A drone's camera turret has a housing with one open side, through which the tilt drive is screwed on and serviced. Please design the cover for that opening; 60 a year.

Use the ball's centre as origin, with x along the tilt axis and z up. The housing's outside is a ball of 92 mm radius, which runs into an upright drum of 61 mm radius. It is cut off at x = 45, up to z = 102, and your cover has to complete the shape. The housing offers M3 threaded inserts, 5 mm deep, in that plane at y = ±68, z = ±30 and at y = ±30, z = 92.

Inside, a 64 mm round circuit board on the tilt axis reaches x = 61, and its leads loop out to x = 75 within 45 mm of the axis. The cover carries no load beyond wind and knocks, but it hangs in the rain and adds to the turret's mass.

Since the cover only completes a ball and a drum, its outer shape is given. What is left to choose is the wall, the screw seats and the process. Sintered PA12 makes the double curve without a tool and takes paint to match the housing.

The wall is 1.6 mm, enough for wind and knocks. It leaves the board and its leads free: at x = 75 the inside is still about 50 mm in radius.

At each insert a 9 mm column runs from the skin to the joint plane. The screw's head sits in a 6.2 mm well on a seat at x = 48, which lies 5 to 6 mm below the outer surface. An M3 x 8 screw then passes 3 mm of nylon and fills the 5 mm insert.

The upper edge stops at z = 101.7, 0.3 mm short of the housing, so scatter in the print can't hold the joint open. That joint is bedded in a sealant that peels for service.

CAD program (OpenSCAD, mm):

```openscad
// Side cover.

$fn = 96;

BALL_R = 92;
BALL_WALL = 1.6;
COVER_X = 45;
DRUM_R = 61;
DRUM_TOP = 166;
COVER_TOP = 102;
COVER_SCREWS = [for (p = [[68, 30], [68, -30], [30, 92]], s = [-1, 1]) [p[0] * s, p[1]]];
COVER_SCREW_X = 48;
CLEAR = 3.4;
STEP = 3;       // degrees per facet of the ball and drum
SECTOR = 63;    // half angle of the skin that reaches past COVER_X
eps = 0.01;

// Children at each [y, z], with their z pointing out along +x.
module across(points, x) {
    for (p = points)
        translate([x, p[0], p[1]])
            rotate([0, 90, 0])
                children();
}

// Half section of the pan drum, which runs down into the fixed part of the ball.
module turret_profile(wall) {
    ball = BALL_R - wall;
    drum = DRUM_R - wall;
    polygon(concat(
        [for (a = [-90 : STEP : acos(drum / ball)]) ball * [cos(a), sin(a)]],
        [
            [drum, sqrt(pow(ball, 2) - pow(drum, 2))],
            [drum, DRUM_TOP + wall],
            [0, DRUM_TOP + wall]
        ]
    ));
}

// Turns the part of a half section that the cover needs about z.
module sector() {
    rotate([0, 0, -SECTOR])
        rotate_extrude(angle = 2 * SECTOR, $fn = 360 / STEP)
            intersection() {
                children();
                translate([COVER_X - 1, -100])
                    square([100 - COVER_X, COVER_TOP - 0.3 + 100]);
            }
}

module skin() {
    sector()
        difference() {
            turret_profile(0);
            turret_profile(BALL_WALL);
        }
}

// Screw posts, which end inside the wall of the skin.
module posts() {
    intersection() {
        across(COVER_SCREWS, COVER_X - 1)
            cylinder(d = 9, h = 23);
        sector()
            turret_profile(BALL_WALL / 2);
    }
}

module cover() {
    difference() {
        intersection() {
            union() {
                skin();
                posts();
            }
            translate([COVER_X, -100, -100])
                cube([100 - COVER_X, 200, COVER_TOP + 110]);
        }
        // spot faces for the screw heads
        across(COVER_SCREWS, COVER_SCREW_X)
            cylinder(d = 6.2, h = 30);
        // clearance holes
        across(COVER_SCREWS, COVER_SCREW_X - 4)
            cylinder(d = CLEAR, h = 4 + eps);
    }
}

cover();
```
